- Drives the angle sensor that tells a therapy machine where its fingers are.
- The shaft it sits on is 6 mm and turns 540° in a full stroke. The sensor reads one turn only, so it must turn less than 360°.
- Mate: an acetal gear on the sensor, 34 teeth, module 0.5, pressure angle 25°, 3 mm wide, 13.5 mm from the shaft.
- Datum: the pinion's toothed end. The shaft has a 2 mm cross hole 5.5 mm from it, for a spring pin.
- An aluminium wall stands 8.3 mm from the datum, with a 6.6 mm hole for the shaft. The pinion should limit the shaft's end play against it.
- Load: only the sensor's friction. It runs dry and must be quiet.
- 1,000 a year.

Centre distance and module leave 20 teeth, and 540° × 20/34 is 318°: one turn, with 42° to spare.

Hardly any torque passes, so this is a moulding and not a cut gear. Unfilled nylon runs quietly against acetal, and also makes a mild thrust face on aluminium. That is why the hub is as long as it is: toothed rim and hub together measure 8 mm, and leave 0.3 mm to the wall.

The hub is 8.7 mm across, just inside the tooth roots at 8.75 mm, so the teeth stay open at both ends. It narrows by 1° a side to leave the mould. The pin's hole is drilled across it afterwards, which saves a slide in the tool. The bore is 6.05 mm, since the pin and not the fit has to hold it.

CAD program (CadQuery, mm):

```python
"""Sensor pinion."""

import math
import cadquery as cq

DRAFT = 1
FINE_MODULE, BACKLASH = 0.5, 0.12  # the backlash outlasts a centre distance that is 0.1 short
PRESSURE_ANGLE = 25  # free of undercut from 12 teeth up
SENSOR_PINION_TEETH = 20
GEAR_WIDTH = 3
RUN = 0.05
HUB_D = 10
SENSOR_HUB_D = 8.7
HUB_LENGTH = 5
CROSS_PIN = 2
SHAFT_D = 6


def toward(length, angle):
    return length * math.cos(math.radians(angle)), length * math.sin(math.radians(angle))


def gear_outline(teeth, module):
    """Involute teeth, one of them on +X."""
    pitch, pressure = module * teeth / 2, math.radians(PRESSURE_ANGLE)
    base, root, tip = pitch * math.cos(pressure), pitch - 1.25 * module, pitch + module

    def half_tooth(radius):
        roll = math.acos(min(base / radius, 1))
        return math.degrees((math.pi * module - BACKLASH) / (4 * pitch) + math.tan(pressure) - pressure - math.tan(roll) + roll)

    outline = cq.Workplane("XY").moveTo(*toward(root, -half_tooth(root)))
    for k in range(teeth):
        middle = 360 * k / teeth
        rising, falling = ([toward(r, middle + way * half_tooth(r)) for r in (root, pitch, tip)] for way in (-1, 1))
        if k:
            outline = outline.lineTo(*rising[0])
        outline = (
            outline.threePointArc(rising[1], rising[2])
            .lineTo(*falling[2])
            .threePointArc(falling[1], falling[0])
        )
    return outline.close()


def cross_hole(width):
    """For the spring pin, through the middle of a gear's hub."""
    return (
        cq.Workplane("YZ")
        .center(0, width + HUB_LENGTH / 2)
        .circle(CROSS_PIN / 2)
        .extrude(HUB_D, both=True)
    )


gear = (
    gear_outline(SENSOR_PINION_TEETH, FINE_MODULE)
    .extrude(GEAR_WIDTH)
    .faces(">Z")
    .workplane(origin=(0, 0, 0))
    .circle(SENSOR_HUB_D / 2)
    .extrude(HUB_LENGTH, taper=DRAFT)
    .faces(">Z")
    .workplane(origin=(0, 0, 0))
    .hole(SHAFT_D + RUN)
    .cut(cross_hole(GEAR_WIDTH))
)

result = gear
```
